The robot shows its state by a light band round the right front corner of its base. We need the piece that fills the slot and spreads the light; 60 a year.

The cover is 3 mm thick. Its corner has an outer radius of 100 mm about a vertical line, which is our datum; behind it the side runs on straight, leaning 1° outward toward the rear. The slot is 13 mm high, from 156 to 169 mm above the floor. It starts about 56 mm outboard of the datum, where it opens into the scanner's window, and ends 35 mm behind it, with 5.5 mm corners. A 2 mm sheet lies against the cover's inside wherever that is more than 62 mm ahead of the datum.

The light source is a bendable COB LED strip, 10 by 1.8 mm, already coloured; its diodes sit close together under one glowing layer. Single diodes should not show.

Natural PA12 is white and lets light through when thin, and sintering gives the curved shape without a tool. So one unpainted piece is both lens and holder.

The light shines through a skin of 1.2 mm. Behind it a channel 10.2 mm high takes the strip and leads it round the corner. The channel is open at the back, so the strip is potted in with clear silicone, which holds it against the skin. The face fills the slot with 0.3 mm of play all round and stands 0.3 mm proud of the cover.

Inside, a flange reaches 4 mm above and below the slot; it stops the piece from falling out and gives the glue its area. The flange exists only from 53 mm ahead of the datum backward. Further forward the piece ends 2.9 mm behind the cover's face, because the scanner's sheet lies there. The strip still fits: its back lies 2.8 mm behind that face.

CAD program (OpenSCAD, mm):

```openscad
// Base diffuser. Z is the height above the floor; the corner's vertical line stands at x = 161.5, y = -247. +X points outboard, -Y ahead.

$fn = 96;

WALL = 3;
SKIRT_Z = 66;
SEAM_Z = 431;
CORNER_R = 100;
SIDE_Y = -160;
DRAFT = 1;
BASE_HALF = 263;
BASE_FRONT = -347;
SLOT_Z = 156;
SLOT_HALF = 216;
STRIP_H = 13;
STRIP_END = -212;
GLOW_SKIN = 1.2;
LED_W = 10;

module block(x, y, z) {
    translate([x[0], y[0], z[0]])
        cube([x[1] - x[0], y[1] - y[0], z[1] - z[0]]);
}

module panel(u, v, r) {
    offset(r = r)
        translate([u[0] + r, v[0] + r])
            square([u[1] - u[0] - 2 * r, v[1] - v[0] - 2 * r]);
}

function lean(y, inset) = BASE_HALF - inset + (y - SIDE_Y) * tan(DRAFT);

module front_plan(inset, back = 70) {
    r = CORNER_R - inset;
    y0 = BASE_FRONT + inset;
    y1 = back + inset;
    offset(r = r, $fn = 360)
        offset(delta = -r)
            polygon([
                [-lean(y0, inset), y0],
                [lean(y0, inset), y0],
                [lean(y1, inset), y1],
                [-lean(y1, inset), y1]
            ]);
}

module base_form(inset, low = SKIRT_Z - 30, high = SEAM_Z + 30) {
    translate([0, 0, low])
        linear_extrude(height = high - low)
            front_plan(inset);
}

module slit(x, depth, play = 0) {
    translate([x, 0, 0])
        rotate([90, 0, 90])
            linear_extrude(height = depth)
                panel([-340, STRIP_END - play], [SLOT_Z + play, SLOT_Z + STRIP_H - play], 5.5 - play);
}

module window() {
    difference() {
        base_form(WALL - 0.1);
        block([0, 300], [-302, 100], [0, 500]);
    }
}

module hollow() {
    intersection() {
        slit(SLOT_HALF + 12, 60, (STRIP_H - LED_W) / 2 - 0.1);
        base_form(GLOW_SKIN - 0.3);
    }
}

module flange() {
    difference() {
        intersection() {
            block([225, 270], [-300, STRIP_END + 5], [SLOT_Z - 4, SLOT_Z + STRIP_H + 4]);
            base_form(WALL + 0.05);
        }
        base_form(WALL + 3);
    }
}

module base_diffuser() {
    difference() {
        union() {
            difference() {
                intersection() {
                    slit(SLOT_HALF + 2, 68, 0.3);
                    base_form(-0.3);
                }
                base_form(WALL + 2);
                window();
            }
            flange();
        }
        hollow();
    }
}

base_diffuser();
```
